- Last gear in the drive of a floor robot's wheel; it turns the wheel's axle.
- Driven by an acetal pinion: module 0.8, 12 teeth, 20 degrees, profile shift +0.3, axis 22.8 mm away. The ratio is 3.75:1.
- Axle: a knurled step of 5 mm diameter and 6.5 mm length, starting at a shoulder. Heights below count from the case floor's inner face, where the shoulder stands at 0.4 mm.
- Above it, a bearing's face at 7.2 mm. The pinion's teeth run from 0.25 to 7.5 mm, where its own wheel begins. The case wall is 19.2 mm from the axle's centre.
- Torque 0.22 N m running and 1 N m stalled, both ways, at about 82 rpm.
- Greased, in a closed case, indoors.
- 400,000 a year.

The ratio gives 45 teeth, with a pitch diameter of 36 mm. I shift the profile by -0.3, which cancels the pinion's +0.3 and keeps the centre distance at 22.8 mm. The tips reach 18.6 mm and clear the case wall by 0.6 mm.

At stall the teeth carry 1000 / 18 = 56 N. On a 6 mm face that is roughly 56 / (6 x 0.8 x 0.35) = 33 MPa at the root, acceptable for short stalls in PA6. Nylon also runs well against the acetal pinion, better than acetal on acetal.

It is injection moulded. A solid disc 6 mm thick would sink and go out of round, so both faces are cored 2 mm deep. That leaves a 2 mm web and a 1.8 mm rim under the teeth. The hub stays full length, 6.4 mm, for grip. Its bore is 4.92 mm, so the 5 mm knurl presses in and carries the torque without a key. The hub stands slightly proud of both faces, so it meets the shoulder before the teeth can touch anything.

The part in FreeCAD (millimetres):

```python
"""Wheel gear. z runs up the axle from the case floor's outer face, 2 mm below its inner face."""

from math import acos, cos, degrees, pi, radians, sin, tan
import FreeCAD as App
import Part
from FreeCAD import Vector

WALL = 2
DRAFT = 1
STAGE_3 = (0.8, 12, 45)
PRESSURE_ANGLE, SHIFT, BACKLASH = 20, 0.3, 0.2  # shift and backlash in modules
CASE_H = 14
INNER_LAYER = (2.5, 8.5)
AXLE_STEPS = ((9, -22.5, -21), (5.95, -21, 2.4), (5, 2.4, 8.9), (3.95, 8.9, 14))  # diameter, from, to


def polar(radius, angle):
    return Vector(radius * cos(radians(angle)), radius * sin(radians(angle)), 0)


def teeth(module, count, shift):
    """An involute spur gear with a tooth on +x."""
    pitch, angle = module * count / 2, radians(PRESSURE_ANGLE)
    base, tip, root = pitch * cos(angle), pitch + module * (1 + shift), pitch - module * (1.25 - shift)
    half = (pi / 2 + 2 * shift * tan(angle) - BACKLASH / 2) / count + tan(angle) - angle
    start = max(base, root)
    flank = [(r, degrees(half - tan(acos(base / r)) + acos(base / r))) for r in (start, 0.55 * start + 0.45 * tip, tip)]
    foot = flank[0][1]
    edges = []
    for k in range(count):
        a = 360 * k / count
        rising = [polar(r, a - w) for r, w in flank]
        falling = [polar(r, a + w) for r, w in reversed(flank)]
        if start > root:
            edges.append(Part.LineSegment(polar(root, a - foot), rising[0]).toShape())
        edges.append(Part.Arc(*rising).toShape())
        edges.append(Part.LineSegment(rising[-1], falling[0]).toShape())
        edges.append(Part.Arc(*falling).toShape())
        if start > root:
            edges.append(Part.LineSegment(falling[-1], polar(root, a + foot)).toShape())
        edges.append(Part.LineSegment(polar(root, a + foot), polar(root, a + 360 / count - foot)).toShape())
    return Part.Face(Part.Wire(edges))


def wheel_of(stage):
    return teeth(stage[0], stage[2], -SHIFT)


def web(stage, hub_d, z0, z1):
    """Cores a gear out between its hub and its rim."""
    depth = abs(z1 - z0)
    taper = depth * tan(radians(DRAFT))
    rim_r, hub_r = (stage[0] * (stage[2] - 3.1) - 3.6) / 2, hub_d / 2
    origin, way = Vector(0, 0, z0), Vector(0, 0, 1 if z1 > z0 else -1)
    core = Part.makeCone(rim_r, rim_r - taper, depth, origin, way)
    return core.cut(Part.makeCone(hub_r, hub_r + taper, depth, origin, way))


def output_gear(stage, hub_d):
    wheel = wheel_of(stage).extrude(Vector(0, 0, INNER_LAYER[1] - INNER_LAYER[0]))
    wheel.translate(Vector(0, 0, INNER_LAYER[0]))
    wheel = wheel.cut(web(stage, hub_d, INNER_LAYER[0], INNER_LAYER[0] + 2))
    return wheel.cut(web(stage, hub_d, INNER_LAYER[1], INNER_LAYER[1] - 2))


gear = output_gear(STAGE_3, 10)
boss_z = WALL + 0.4
gear = gear.fuse(Part.makeCylinder(9 / 2, INNER_LAYER[1] + 0.3 - boss_z, Vector(0, 0, boss_z))).removeSplitter()
gear = gear.cut(Part.makeCylinder((AXLE_STEPS[2][0] - 0.08) / 2, CASE_H))

result = gear
Part.show(result)
```
